- Keeps dust and splashes (IP54) out of the 1 mm gap between a housing and the neck that turns against it in a robot's wrist.
- Measured from the housing's face, z = 0, with the neck at negative z:
  - neck 90 mm across, ending at z = -1;
  - screw recesses break its surface below z = -3.3;
  - a metal ring fills the space below z = -4;
  - the housing's flat face runs from 81 to 94 mm diameter.
- Turns up to 178°/s, a full turn each way, greased.
- Fitted once the joint is screwed together, over the arm's free end: a body of up to 94 × 114 mm in section.
- Nothing may stand out past 94 mm diameter.
- 1,500 a year.

The seal has to stretch over a body about 416 mm round and then grip a 90 mm neck. Moulded with an 88.7 mm bore, it is 279 mm round, so it stretches by half in fitting and stays 1.3 mm tight in place. NBR takes that, and the grease as well.

A solid foot, 1.9 mm thick, sits from z = -4 to -2.2. It covers the unbroken millimetre of neck above the screw recesses, which is where it seals, and its outside stays just within the 94 mm limit.

From the foot a flap 0.85 mm thick leans 30° inward across the gap. It is moulded to end at z = +0.25, so the housing's face bends it by a quarter millimetre and keeps it in contact. Leaning inward, it touches the flat face about 1.5 mm inside the outer edge. Compression moulding suits so simple a section.

The model, in CadQuery:

```python
"""Small seam band."""

import math
import cadquery as cq

NECK = 90
BAND = 4
BAND_THICK = 1.9
BAND_STRETCH, BAND_LIP, BAND_ROOT, BAND_LEAN, BAND_SQUEEZE = 1.3, 0.85, -2.2, 30, 0.25  # the seam band's stretch on the diameter; its lip's thickness, root, lean and squeeze


def seam_band_profile(neck, band):
    """A rubber band, as moulded, that is stretched onto the neck. Its greased flap bends inward on the next housing's face, away from the edge: about 17 N and 0.2 N m."""
    inside, lean = neck - BAND_STRETCH, math.radians(BAND_LEAN)
    outside = inside + 2 * BAND_THICK
    tip = outside - 2 * (BAND_SQUEEZE - BAND_ROOT) * math.tan(lean)
    return [(inside, -band), (outside, -band), (outside, BAND_ROOT), (tip, BAND_SQUEEZE), (tip - 2 * BAND_LIP * math.cos(lean), BAND_SQUEEZE - BAND_LIP * math.sin(lean)),
            (outside - 2 * BAND_LIP / math.cos(lean), BAND_ROOT), (inside, BAND_ROOT)]


profile = seam_band_profile(NECK, BAND)

result = (
    cq.Workplane("XZ")
    .polyline([(dia / 2, z) for dia, z in profile])
    .close()
    .revolve(360, (0, 0), (0, 1))
)
```
